The front hose of a miniature air cylinder connects here. The fitter can turn the connection and clamp it at any angle from straight back to square on either side.

Heights are from the top face of the cylinder's block, distances from the axis of the hollow screw that stands on it.

- Screw: shank 2.6 mm, thread 3 mm, head 4.8 mm with its underside at 3.0 mm. Air enters and leaves it at a height of 1.5 mm. It clamps with about 420 N.
- A sealing washer, 4.8 mm across and 0.5 mm thick, goes under the head and another on the block.
- Block: its sides are 4 mm away, its rear face 2.5 mm. Behind it lies a tube whose top is 1.5 mm below the block's.
- Hose: 4 mm outside, 2.5 mm inside, pushed on with 40 N.
- Height available: 7 mm. Damp wiping. Make 10,000 a year.

With the washers in place, 2 mm of height is left between them, so the eye is 2 mm thick and the rest follows from that. Body and barb are turned from brass bar in one line, 5 mm across the body, and the flat, seat and eye are milled. It is nickel plated.

The flat underneath runs to 5 mm from the screw's axis. Beyond it the full round remains as a collar, which hangs 1 mm below the block's top. The block's rear corners are √(2.5² + 4²) = 4.7 mm from the axis, so the collar passes them, and it clears the tube by 0.5 mm. Every angle asked for is free.

On top, a round seat 5 mm across takes the upper washer and centres the banjo on the screw's head. The eye is 3.1 mm, which lets the thread through and leaves a 0.25 mm ring space round the shank. Air passes between there and a 1.2 mm hole at any angle.

The barb's 3.4 mm ridge stretches the hose by a third.

The model, in FreeCAD:

```python
"""Banjo. Origin in the middle of its eye."""

import math
import FreeCAD as App
import Part
from FreeCAD import Vector

BARB_L = 7.5
BARB_ROOT_D, BARB_ROOT_L = 3, 1.3
BARB_WAIST_D, BARB_WAIST_AT = 2.4, 1.8
BARB_RIDGE_D, BARB_RIDGE_AT, BARB_RIDGE_L = 3.4, 5, 0.4
BARB_TIP_D, BARB_TIP_AT = 2.1, 6.5
BARB_RIDGE_R, BARB_TIP_R = 0.15, 0.25
BARB_HOLE_D = 1.2
BANJO_D, BANJO_BACK, BANJO_FRONT = 5, 3, 6  # ends, from the screw's axis
BANJO_CHAMFER = 0.15
BANJO_EYE_H = 2  # between its two sealing faces, which the screw clamps
BANJO_COLLAR_AT = 5
BANJO_EYE_D, BANJO_EYE_LEAD = 3.1, 0.1
BANJO_SEAT_D = 5  # takes the upper washer, and centres the banjo on the screw's head


def barb_outline(root):
    """From the barb's root to its tip."""
    steps = [
        (0, BARB_ROOT_D), (BARB_ROOT_L, BARB_ROOT_D),
        (BARB_WAIST_AT, BARB_WAIST_D), (BARB_RIDGE_AT, BARB_WAIST_D),
        (BARB_RIDGE_AT, BARB_RIDGE_D), (BARB_RIDGE_AT + BARB_RIDGE_L, BARB_RIDGE_D),
        (BARB_TIP_AT, BARB_TIP_D), (BARB_L, BARB_TIP_D),
    ]
    return [(root + x, d / 2) for x, d in steps]


def section(outline):
    """The half section between an outline and the axis."""
    points = [(outline[0][0], 0), *outline, (outline[-1][0], 0), (outline[0][0], 0)]
    return Part.Face(Part.makePolygon([Vector(x, 0, -r) for x, r in points]))


def rim(shape, x, d):
    """The circular edges of diameter d at x."""
    circles = [e for e in shape.Edges if isinstance(e.Curve, Part.Circle)]
    return [
        e for e in circles
        if math.isclose(e.Curve.Radius, d / 2) and math.isclose(e.Curve.Center.x, x, abs_tol=1e-6)
    ]


body = BANJO_D / 2
banjo = section([
    (-BANJO_BACK, body - BANJO_CHAMFER), (BANJO_CHAMFER - BANJO_BACK, body),
    (BANJO_FRONT - BANJO_CHAMFER, body), (BANJO_FRONT, body - BANJO_CHAMFER),
    *barb_outline(BANJO_FRONT),
]).revolve(Vector(0, 0, 0), Vector(1, 0, 0), 360)
banjo = banjo.makeFillet(BARB_RIDGE_R, rim(banjo, BANJO_FRONT + BARB_RIDGE_AT, BARB_RIDGE_D))
banjo = banjo.makeFillet(BARB_TIP_R, rim(banjo, BANJO_FRONT + BARB_L, BARB_TIP_D))

# Flat underneath, up to the collar
banjo = banjo.cut(Part.makeBox(
    BANJO_COLLAR_AT + BANJO_BACK, BANJO_D, body,
    Vector(-BANJO_BACK, -body, -BANJO_EYE_H / 2 - body),
))

# Eye, and the seat for the screw's head
banjo = banjo.cut(Part.makeCylinder(BANJO_SEAT_D / 2, body, Vector(0, 0, BANJO_EYE_H / 2)))
banjo = banjo.cut(Part.makeCylinder(BANJO_EYE_D / 2, BANJO_D, Vector(0, 0, -body)))
banjo = banjo.makeChamfer(BANJO_EYE_LEAD, rim(banjo, 0, BANJO_EYE_D))

# Air way
banjo = banjo.cut(Part.makeCylinder(
    BARB_HOLE_D / 2, BANJO_FRONT + BARB_L, Vector(0, 0, 0), Vector(1, 0, 0),
))

result = banjo
Part.show(result)
```
